For the solid doors of a cabinet I need the cross rail, used at top and bottom: 480 pieces a year.

The door is 26 mm thick, in dark unstained wood. Its stiles are 246 mm apart. Taking the panel-side edge of the rail as zero, the stiles end at 75 mm, flush with the rail. Their mortises run from 7.8 to 59.2 mm, round-ended, 10 mm wide, 31 mm deep and centred in the thickness.

A wooden panel 9.5 mm thick, also centred, enters the rail by 11.5 mm. It grows about 3 mm sideways between winter and summer, and the rail must let it. The rail also keeps the frame square when the door is pulled open at one side with up to 32 N.

The panel has to move along the rail, so it sits dry in a groove 10 mm wide and 12 deep. That gives 0.5 mm of play in thickness and 0.5 mm beyond its end, where the grain hardly moves. The groove runs right through from shoulder to shoulder, the quickest cut to set up.

The rail is walnut, 75 x 26 mm. Its tenons begin 12 mm from the panel edge, just clear of the groove, and stop 20 mm from the outer edge. That makes them 43 mm wide; they are 30 long and 9.8 thick, glued on both cheeks, and this width is what holds the frame square. Their square corners close against the mortise's round ends to within about 0.2 mm, so the joint places itself in the clamps.

The model, in OpenSCAD:

```openscad
// Lower door rail.

$fn = 96;

WIDTH = 900;
POST_W = 60;
BOARD = 26;  // thickness of shelves, floor, top and doors
EASE = 1.5;  // on the long edges of frames and the front edges of shelves
GROOVE = 10;  // mortises are as wide as grooves
GROOVE_D = 12;
PLAY = 0.2;
TONGUE = GROOVE - PLAY;
TENON_L = 30;
SHOULDER = 20;
GAP = 2;
STILE_W = 70;
PANEL_RAIL_W = 75;
MEET = 4;
SPAN = WIDTH - 2 * POST_W;
DOOR_W = (SPAN - MEET) / 2 - GAP;
DOOR_RAIL_L = DOOR_W - 2 * STILE_W;
eps = 0.01;

// A rail with a tenon at each end, set in from its inner and its outer edge.
module rail(length, width, thick, inner, outer, tenon = TENON_L) {
    rotate([90, 0, 90])
        linear_extrude(height = length, center = true)
            offset(r = EASE)
                offset(delta = -EASE)
                    translate([0, -thick / 2])
                        square([width, thick]);

    translate([-length / 2 - tenon, inner, -TONGUE / 2])
        cube([length + 2 * tenon, width - inner - outer, TONGUE]);
}

length = DOOR_RAIL_L;
width = PANEL_RAIL_W;
thick = BOARD;
shoulder = SHOULDER;

difference() {
    rail(length, width, thick, GROOVE_D, shoulder);

    // groove
    cube([length + 2 * eps, 2 * GROOVE_D, GROOVE], center = true);
}
```
